We need a seat for the trigger-operated air valve of a spray gun. It sits in a pocket in the aluminium body, 8 mm across and 3.5 mm deep. A 5 mm air passage leads on from the pocket's floor. The seat goes in from the open side, down a 9 mm bore, and cannot be reached afterwards except by that way.

The valve is brass with a 90 degree cone, 7 mm across at its large end, and it closes toward the pocket's floor. A spring holds it shut with about 17 N. Its stem runs out through a seal of 5 mm diameter, and supply pressure must neither help nor hinder the valve when shut. Supply is on the valve's side: 3 bar in use, 7 bar at most, with some oil and water. It must close tight without lapping. 20,000 a year.

A 17 N spring is little to seal metal on metal, so the seat should be soft and the cone hard. I use PTFE, which yields to the cone and is untouched by oil and water.

The bore is 5 mm. The cone then seals on the same diameter as the stem's seal, the two pressure areas cancel, and the passage ahead is not narrowed. Round that edge the spring gives 17 / (π × 5), about 1.1 N per millimetre.

The outside is 8.1 mm for a press fit in the 8 mm pocket, and the length fills the pocket's 3.5 mm. Supply pressure pushes the seat on to the floor, so nothing else need hold it. The end that enters first has a 0.3 mm chamfer; the sealing end stays sharp. It is turned from rod, with sealing face and bore cut in one chucking so that the edge is true to the bore.

CAD program (CadQuery, mm):

```python
"""Valve seat."""

import cadquery as cq

EDGE = 0.3
AIR_BORE = 5
SEAT_POCKET = 8
SEAT_LENGTH = 3.5

result = (
    cq.Workplane("XY")
    .circle((SEAT_POCKET + 0.1) / 2)
    .extrude(SEAT_LENGTH)
    .faces("<Z")
    .edges()
    .chamfer(EDGE)
    .faces(">Z")
    .workplane()
    .hole(AIR_BORE)
)
```
